A robot arm's turret turns on the base and carries the shoulder joint. Take the point where the vertical turning axis meets the level shoulder axis as datum, x forward. Below, an adapter plate of 102 x 76 mm meets it at z -100, with four M4 screws at 88 x 60 mm and two 4 mm dowels at x ±44. The base's rim, 170 mm across, ends at z -125. The upper arm's cheeks pass at y ±41.5, and its crossbeam sweeps ±120° round the shoulder, 57 mm from the axis at its nearest. On the right a 65 mm gear cartridge reaches in to y -8, and the screw heads of its bearing retainer, on a 60 mm circle, to y -3.5. At y -8 its 30 mm hub drives the turret with up to 70 N m through six M4 threads and two 4 mm dowels on a 21 mm circle. On the left sit a bearing of 52 x 7 mm and the cables' way, and an 8 mm stop pin runs 42 mm from the axis, reaching in to y 29.5. At ±161° of turn a steel nose, 48.5 to 60 mm from the vertical axis and up to z -113.5, strikes with 2.9 kN. An M4 earth post stands inside, on the shoulder axis. For zeroing, a 4 mm pin enters from the left, 42 mm below that axis, and a 20 mm key enters the lower rim, 154° from the front by way of the left; two M3 threads, 10 mm apart in a face at y 82 and z -115, serve zeroing too. A vent with an M4 screw faces forward, and accessories mount at left and right on two M4 threads each. Yearly need: 1,000.

Everything here happens inside: gear, bearing and cables meet in a body only 79 mm wide. I sand cast it in A356 round two cores, one from the skirt and one for the cartridge's pocket, with 4.5 mm walls, and machine it from the skirt, both sides and the front; only the accessory threads lie at a slant.

The sides stand 39.5 mm from the middle, 2 mm clear of the cheeks. The head has a 54 mm radius, 3 mm inside the crossbeam's sweep. Below it the neck narrows to about 74 mm, because at ±120° the beam comes down beside it and would strike a straight neck.

A sleeve in the casting surrounds the cartridge and ends in a web that takes the hub. The stop pin runs in a groove 9 mm wide and 11 mm deep, with extra metal cast round it and room for a buffer at each end. Inside the skirt, at the front, a solid lug 22 mm wide meets the nose on its flat sides.

The four accessory threads are blind and 7 mm deep, drilled to 9 mm, but the wall there is only about 5.5 mm, and alone it would let them break through into the body. So a boss 28 mm wide is cast inside behind each pair, and keeps at least 3 mm of metal round the drilled ends. It is one boss for both threads, because two round ones of 12 mm would leave only 3 mm of sand between them. Its underside stays 2.5 mm above the top of the steel nose.

The model, in CadQuery:

```python
"""Turret. The origin lies on the vertical turning axis, 280 mm below the brief's datum; x is forward, y left and z up."""

import math
import cadquery as cq

SHOULDER_Z = 280
RANGE = {"J1": (-160, 160), "J2": (-120, 120)}
OVERRUN = {"J1": 1, "J2": 0.5}  # degrees from a soft limit to its buffer
LEFT, RIGHT = 1, -1
STOCK = 1.5
CAST_WALL = 4.5
RIM_WALL = 3.5
SLIP = 0.03
RING_FIT = 0.015  # a thin bearing is pressed into M7; its journal slides in and is bonded, so that no press force passes the balls
DOWEL_SLOT = 1
LEAD_IN = 0.5
PITCH = {2: 0.4, 2.5: 0.45, 3: 0.5, 4: 0.7, 5: 0.8, 6: 1}
CLEAR = {2.5: 2.9, 3: 3.4, 4: 4.5, 5: 5.5, 6: 6.6}
POINT, RUN_OUT = 140, 2  # drill point; pitches drilled beyond a blind thread
GAUGE_PIN = 4  # the shoulder, J2, is zeroed with a pin through arm and turret; the vertical axis, J1, with a key in two notches, of base and turret


def top(z, x=0, y=0):
    return cq.Location((x, y, z))


def under(z, x=0, y=0):
    return cq.Location((x, y, z), (1, 0, 0), 180)


def turned(angle):
    return cq.Location((0, 0, 0), (0, 0, 1), angle)


def front(x, y=0, z=0):
    return cq.Location(cq.Plane((x, y, z), (0, 1, 0), (1, 0, 0)))


def side(hand, y, x=0, z=0):
    return cq.Location(cq.Plane((x, hand * y, z), (1, 0, 0), (0, hand, 0)))


def ring(at, pcd, count, start=0):
    return [at * turned(start + 360 * k / count) * top(0, pcd / 2) for k in range(count)]


def grid(at, dx, dy):
    return [at * top(0, x, y) for x in sorted({-dx / 2, dx / 2}) for y in sorted({-dy / 2, dy / 2})]


def placed(body, at):
    """Copies of a body at each of the places."""
    return cq.Compound.makeCompound([body.val().moved(place) for place in at])


def spun(points):
    return cq.Workplane("XZ").polyline(points).close().revolve(360, (0, 0, 0), (0, 1, 0))


def holes(at, d, depth, kind="drill", blind=False):
    """Holes from their mouths down: kind is drill, tap or ream."""
    r = d / 2
    end = [(0, -depth)]
    if blind:
        core = (d - PITCH[d] if kind == "tap" else round(d - 0.2, 1)) / 2
        drilled = depth + (RUN_OUT * PITCH[d] if kind == "tap" else 1)
        tip = drilled + core / math.tan(math.radians(POINT / 2))
        end = [(core, -depth), (core, -drilled), (0, -tip)]
    return placed(spun([(0, 0), (r, 0), (r, -depth), *end]), at)


def seat(at, d, height, fit=False):
    """A round recess from its floor up; a fit is bored to H7, or to M7 for the thin bearing, and has a lead-in."""
    r, h = d / 2, height
    return placed(spun([(0, 0), (r, 0), *([(r, h - LEAD_IN), (r + LEAD_IN, h)] if fit else [(r, h)]), (0, h)]), [at])


def pocket(at, length, width, height, radius):
    """A rectangular cut with round corners from its floor up."""
    return placed(cq.Workplane().rect(length, width).extrude(height).edges("|Z").fillet(radius), [at])


def groove(at, radius, width, height, sweep):
    """An arc with round ends that lies evenly about x, from its floor up."""
    r, w, a = radius, width / 2, math.radians(sweep / 2)

    def polar(distance, angle, along=0):
        return (distance * math.cos(angle) - along * math.sin(angle), distance * math.sin(angle) + along * math.cos(angle))

    cut = (
        cq.Workplane()
        .moveTo(*polar(r + w, -a))
        .threePointArc((r + w, 0), polar(r + w, a))
        .threePointArc(polar(r, a, w), polar(r - w, a))
        .threePointArc((r - w, 0), polar(r - w, -a))
        .threePointArc(polar(r, -a, -w), polar(r + w, -a))
        .close()
        .extrude(height)
    )
    return placed(cut, [at])


def dowel_seats(hole, slot, d, depth, blind=False):
    """A reamed hole locates, and a slot that points toward it clocks."""
    return [holes([hole], d, depth, "ream", blind), pocket(slot * top(-depth), d + DOWEL_SLOT, d + SLIP, depth, 1.6)]


def block(x0, x1, y0, y1, z0, z1):
    return cq.Workplane(origin=(x0, min(y0, y1), z0)).box(x1 - x0, abs(y1 - y0), z1 - z0, centered=False)


def rod(at, d, z0, z1):
    """A cylinder along z of a place."""
    return cq.Solid.makeCylinder(d / 2, z1 - z0, cq.Vector(0, 0, z0)).moved(at)


def outline(chain, inset=0.0, y=0.0):
    """Tangent arcs, anticlockwise in x and z: circles (x, z, radius) in turn with the radii that blend them; hollow ones are negative."""
    circles = []
    for k, item in enumerate(chain):
        if isinstance(item, tuple):
            circles.append((cq.Vector(item[0], item[1]), item[2]))
            continue
        (xa, za, ra), (xb, zb, rb) = chain[k - 1], chain[(k + 1) % len(chain)]
        span, a, b = cq.Vector(xb - xa, zb - za), item - ra, item - rb
        way, along = span.normalized(), (a * a - b * b + span.Length ** 2) / (2 * span.Length)
        aside = math.copysign(math.sqrt(a * a - along * along), a * b * item)
        circles.append((cq.Vector(xa, za) + way * along + cq.Vector(-way.y, way.x) * aside, item))
    touch = [c + (d - c) * (r / (r - s)) for (c, r), (d, s) in zip(circles, circles[1:] + circles[:1])]
    arcs = []
    for k, (c, r) in enumerate(circles):
        a, b = (math.atan2((p - c).y, (p - c).x) for p in (touch[k - 1], touch[k]))
        turn = (b - a) % math.tau if r > 0 else -((a - b) % math.tau)
        arcs.append(cq.Edge.makeThreePointArc(*[cq.Vector(c.x + abs(r - inset) * math.cos(t), y, c.y + abs(r - inset) * math.sin(t)) for t in (a, a + turn / 2, a + turn)]))
    return cq.Wire.assembleEdges(arcs)


def crowned(chain, half, crown, reach, inset=0):
    """An outline that falls by crown at half to each side, carried on to reach."""
    fall = inset + crown * (reach / half) ** 2
    return cq.Solid.makeLoft([outline(chain, i, y) for y, i in ((-reach, fall), (0, inset), (reach, fall))])


def oval_pad(at, length, width, depth, spread):
    pad = (
        cq.Workplane()
        .ellipse(length / 2, width / 2)
        .workplane(offset=-depth)
        .ellipse(length / 2 + spread, width / 2 + spread)
        .loft()
    )
    return placed(pad, [at])


UNIT_OUT_Z = 19
ARM_ROLLER = (30, 55, 10, 42.1, 3.8)
THIN = (40, 52, 7)
BASE_H = 155
RIM_R = 85
J1_NOTCH, J1_NOTCH_W, J1_NOTCH_H = turned(154) * top(0, RIM_R - 3), 20, 3.5
STOP_R = 56
STOP_NOSE_W = 14
STOP_FLANK = 180 - RANGE["J1"][1] - OVERRUN["J1"]  # at this angle the nose's flanks lie flat on the lug's
STOP_LUG_HALF = STOP_R * math.sin(math.radians(STOP_FLANK)) - STOP_NOSE_W / 2
ADAPTER_Z, ADAPTER_T, ADAPTER_SIZE, ADAPTER_SCREWS = BASE_H + UNIT_OUT_Z, 6, (102, 76), (88, 60)
DOWEL_D = 4
LINK_HALF = 39.5
GEAR_Y = 44.5
ROLLER_Z = -26.5
GEAR_END = ROLLER_Z - ARM_ROLLER[2]
HUB_PILOT, HUB_PCD, WEB = 2, 21, 2.5
WEB_RELIEF = 1.5  # the cored floor stays 2.5 mm from the retainer's screw heads
NOSE = GEAR_Y + GEAR_END
PIN_R, PIN_WAY, GAUGE_R = 42, -90, 42  # the zeroing pin lies opposite the stop pin
STOP_W, STOP_DEPTH, STOP_FLOOR = 9, 11, 3
BUFFER_L = 7
BUFFER_FOOT = 6.5
BUFFER_ANGLE = 2 * math.degrees(math.asin(BUFFER_L / 2 / PIN_R))

TURRET_LOW, HEAD_R, DOME_Z, DOME_R, DOME_BLEND, TURRET_CROWN = 156, 54, 97, 109.5, 8.5, 2
WAIST = [(0, SHOULDER_Z, HEAD_R), -45, (-110, 235, -75), 15, (0, 1129, 1000), 15, (110, 235, -75), -45]
SLEEVE_D, SLEEVE_BORE = 76, 69  # round the cartridge
TURRET_SEAT = ADAPTER_Z + ADAPTER_T
TURRET_PADS = [cq.Location((0, 0, DOME_Z), (1, 0, 0), -hand * 39.5) * top(DOME_R + 0.8) for hand in (LEFT, RIGHT)]
ZERO_FACE = side(LEFT, 82, 0, 165)
VENT_PLACE, VENT_DEPTH = front(HEAD_R - 2, 0, SHOULDER_Z), 7
GAUGE_PLACE = side(LEFT, LINK_HALF, 0, SHOULDER_Z) * turned(PIN_WAY) * top(0, -GAUGE_R)

# The arc in which a cheek's stop pin runs, with room for a buffer at each end.
STOP_PLACE = side(LEFT, LINK_HALF - STOP_DEPTH, 0, SHOULDER_Z) * turned(PIN_WAY)
STOP_SWEEP = RANGE["J2"][1] - RANGE["J2"][0] + 2 * (OVERRUN["J2"] + BUFFER_ANGLE)
BUFFER_PLACES = [STOP_PLACE * turned(end * STOP_SWEEP / 2) * top(0, PIN_R) for end in (1, -1)]
HUB_FLOOR = side(RIGHT, NOSE - HUB_PILOT, 0, SHOULDER_Z)
HUB_DEPTH = NOSE - HUB_PILOT + WEB + STOCK
TURRET_EARTH = side(LEFT, WEB, 0, SHOULDER_Z)  # reached from the left, through the bearing's bore

TURRET_CUTS = [
    # adapter seat, threads and dowels
    pocket(under(TURRET_SEAT), ADAPTER_SIZE[0] + 2, ADAPTER_SIZE[1] + 2, 8, 9),
    holes(grid(under(TURRET_SEAT), *ADAPTER_SCREWS), 4, 8.5, "tap", True),
    *dowel_seats(*ring(under(TURRET_SEAT), ADAPTER_SCREWS[0], 2), DOWEL_D, 6.5, True),
    # zeroing notch
    pocket(J1_NOTCH * under(TURRET_LOW + J1_NOTCH_H), 20, J1_NOTCH_W, J1_NOTCH_H, 2.1),
    # hub face, pilot, screw holes and dowels for the cartridge on the right
    seat(side(RIGHT, NOSE, 0, SHOULDER_Z), 42, STOCK),
    seat(HUB_FLOOR, ARM_ROLLER[0], HUB_PILOT, True),
    holes(ring(HUB_FLOOR, HUB_PCD, 6, 30), CLEAR[4], HUB_DEPTH),
    *dowel_seats(*ring(HUB_FLOOR, HUB_PCD, 2), DOWEL_D, HUB_DEPTH),
    # cable way, bearing seat and screw face for the thin bearing on the left
    seat(side(LEFT, LINK_HALF - 11, 0, SHOULDER_Z), THIN[1] - 3, 11),
    seat(side(LEFT, LINK_HALF - THIN[2], 0, SHOULDER_Z), THIN[1] - RING_FIT, THIN[2], True),
    seat(side(LEFT, WEB, 0, SHOULDER_Z), 31, STOCK),
    # stop groove, buffer holes and zeroing hole
    groove(STOP_PLACE, PIN_R, STOP_W, STOP_DEPTH, STOP_SWEEP),
    holes(BUFFER_PLACES, BUFFER_FOOT, STOP_FLOOR),
    holes([GAUGE_PLACE], GAUGE_PIN, 5, "ream", True),
    # earth thread
    holes([TURRET_EARTH], 4, WEB + NOSE - HUB_PILOT, "tap"),
    # zeroing face and threads
    pocket(ZERO_FACE, 21, 10, 4, 4.9),
    holes(grid(ZERO_FACE, 10, 0), 3, 8, "tap"),
    # vent face and thread
    seat(VENT_PLACE, 9, 2.5),
    holes([VENT_PLACE], 4, VENT_DEPTH, "tap"),
    # accessory threads
    holes([at for pad in TURRET_PADS for at in grid(pad, 15, 0)], 4, 7, "tap"),
]


def turret_body(inset, low):
    """A dome that blends into a flat-sided, waisted neck."""
    r, half, blend = DOME_R - inset, LINK_HALF - inset, DOME_BLEND + inset
    blend_x = half + blend
    blend_y = math.sqrt((r + blend) ** 2 - blend_x ** 2)
    a = math.atan2(blend_y, blend_x)
    x, y = r * math.cos(a), r * math.sin(a)
    mid_x, mid_y = r * math.cos(a / 2), r * math.sin(a / 2)
    return (
        cq.Workplane(cq.Plane((0, 0, DOME_Z), (0, 1, 0), (0, 0, 1)))
        .moveTo(r, 0)
        .threePointArc((mid_x, mid_y), (x, y))
        .tangentArcPoint((half, blend_y), relative=False)
        .lineTo(half, 250)
        .lineTo(-half, 250)
        .lineTo(-half, blend_y)
        .tangentArcPoint((-x, y), relative=False)
        .threePointArc((-mid_x, mid_y), (-r, 0))
        .close()
        .revolve(180, (0, 0, 0), (1, 0, 0))
        .intersect(rod(top(low), 2 * (RIM_R - inset), 0, 250))
        .intersect(crowned(WAIST, LINK_HALF, TURRET_CROWN, RIM_R + 1, inset))
    )


def turret_skin():
    skin = turret_body(0, TURRET_LOW)
    for at in TURRET_PADS:
        skin = skin.union(oval_pad(at, 25, 16, 2.5, 4))
    return skin


def cartridge_sleeve(z, outside):
    """Metal that a link's core leaves standing: the sleeve with its web, and the boss of the thin bearing."""
    return [rod(side(RIGHT, -WEB - STOCK, 0, z), outside, 0, 50), rod(side(LEFT, LINK_HALF - 10, 0, z), outside, 0, 20)]


def stop_backing():
    """Metal round a stop groove."""
    return groove(STOP_PLACE * top(-STOP_FLOOR), PIN_R, STOP_W + 2 * RIM_WALL, STOP_DEPTH + STOP_FLOOR, STOP_SWEEP)


def cartridge_room(z, reach):
    nose, r = NOSE + STOCK, SLEEVE_BORE / 2
    room = spun([(0, nose), (18, nose), (20, WEB - WEB_RELIEF), (r, WEB - WEB_RELIEF), (r, LINK_HALF + reach), (0, LINK_HALF + reach)])
    return [placed(room, [side(RIGHT, 0, 0, z)]),
            rod(side(LEFT, 20, 0, z), THIN[1] - 6, 0, LINK_HALF - 20 + reach)]


def turret_room(reach=6):
    room = turret_body(CAST_WALL, TURRET_LOW - reach)
    standing = [
        *cartridge_sleeve(SHOULDER_Z, SLEEVE_D + 1),
        stop_backing(),
        rod(GAUGE_PLACE, 11, -9, 0),
        *[block(x - 12, x + 12, -40, 40, TURRET_SEAT - STOCK, TURRET_SEAT + 40) for x in (-49.5, 49.5)],  # ledges for the adapter
        block(STOP_R - 4, RIM_R, -STOP_LUG_HALF, STOP_LUG_HALF, TURRET_LOW + 1, TURRET_SEAT),  # J1 stop lug
        block(-13, 13, 75, RIM_R, TURRET_LOW + 2, 180),  # behind the zeroing face
        *[block(-14, 14, hand * 60, hand * RIM_R, 169, 190) for hand in (LEFT, RIGHT)],  # bosses behind the accessory threads, clear above the J1 stop's nose
        rod(VENT_PLACE, 11, -VENT_DEPTH, 0),
    ]
    for metal in standing:
        room = room.cut(metal)
    for space in cartridge_room(SHOULDER_Z, reach):
        room = room.union(space)
    return room


turret = turret_skin().cut(turret_room())
for cutter in TURRET_CUTS:
    turret = turret.cut(cutter)

result = turret
```
